- Finishes the cut end of a robot's rubber safety bumper beside the wheel, so that nothing catches on it or peels it off.
- Rubber section: 26 mm high, 24 deep, flat against the robot's wall, front edges rounded to 11 mm.
- Datum: the rubber's end face. The wheel opening in the wall begins 15.5 mm beyond it.
- On the rubber's side, an aluminium rail behind it begins 17.5 mm from the end face. A 4 mm signal lead passes from the rubber into the wall 7.5 mm from the end face.
- The bumper gets knocked and squeezed in use, and the cap must not stop it from working.
- Each robot has four ends, left-hand and right-hand: 800 a year in all. No money for a mould.

At 800 a year without a mould, the cap is printed, in tough PA12. Its section is the same upside down, so one shape fits left and right ends.

The nose repeats the rubber's outline, 26 × 24 mm with 11 mm edges, and looks like its continuation. It is hollow with walls of 1.5 mm. Behind it a collar, 1.5 mm larger on every side but the wall's, slides over the rubber by 10.5 mm and is glued there. A step inside stops the rubber, so every cap ends up at the same place.

The cap reaches 11.5 mm past the rubber's end and stays 4 mm short of the wheel opening. The collar ends 7 mm before the rail. Behind the 1.5 mm end face the side toward the wall is open, so the signal lead can pass straight into the wall. Only a short piece of rubber is covered, and the rest stays free to give way.

The collar slopes off at both ends, so that the cap itself doesn't catch. A square mouth would stand 1.5 mm proud of the rubber, and whatever scrapes along the bumper toward the wheel would push against it, with only the glue to keep the cap on. So the outside of the collar slopes down over its last 4 mm to a wall of 0.5 mm at the mouth, and a bead of the glue fills the small step that is left. A square edge where the nose meets the collar would be as proud, and would catch whatever scrapes the other way. So the outside of the nose rises to the collar's over the 4 mm before it. The inside stays straight, and the wall there thickens from 1.5 to 3 mm.

The part in CadQuery (millimetres):

```python
"""Bumper cap. A nose that is flush with the rubber, and a collar over the rubber's end, open toward +z.

Drawn from the outside of its end face, with the robot's wall at x = 0; the rubber's end face lies at z = 11.5.
CAP_X and BUMPER_END are distances from the wheel's axle along the robot.
"""

import cadquery as cq

BUMPER_H = 26
BUMPER_DEPTH = 24
BUMPER_NOSE_R = 11
CAP_X, CAP_L, CAP_NOSE_L, CAP_WALL = 86, 22, 10, 1.5
CAP_SLOPE, CAP_LIP = 4, 0.5  # length of the slopes up to the collar, and its wall at the mouth, where a bead of glue fills the step
BUMPER_END = CAP_X + CAP_NOSE_L + CAP_WALL


def bumper_section(z, grow=0):
    """Its x points away from the wall."""
    depth, half_h, r = BUMPER_DEPTH + grow, BUMPER_H / 2 + grow, BUMPER_NOSE_R + grow
    return (
        cq.Workplane("XY", origin=(0, 0, z))
        .moveTo(0, -half_h)
        .lineTo(depth - r, -half_h)
        .tangentArcPoint((r, r))
        .lineTo(depth, half_h - r)
        .tangentArcPoint((-r, r))
        .lineTo(0, half_h)
        .close()
    )


# the outside: nose, slope, collar, slope
sections = [
    bumper_section(z, grow).val()
    for z, grow in ((0, 0), (CAP_NOSE_L - CAP_SLOPE, 0), (CAP_NOSE_L, CAP_WALL), (CAP_L - CAP_SLOPE, CAP_WALL), (CAP_L, CAP_LIP))
]
cap = cq.Workplane(obj=cq.Solid.makeLoft(sections, True))
for start, grow in ((CAP_WALL, -CAP_WALL), (BUMPER_END - CAP_X, 0)):
    cap = cap.cut(bumper_section(start, grow).extrude(CAP_L))

result = cap
```
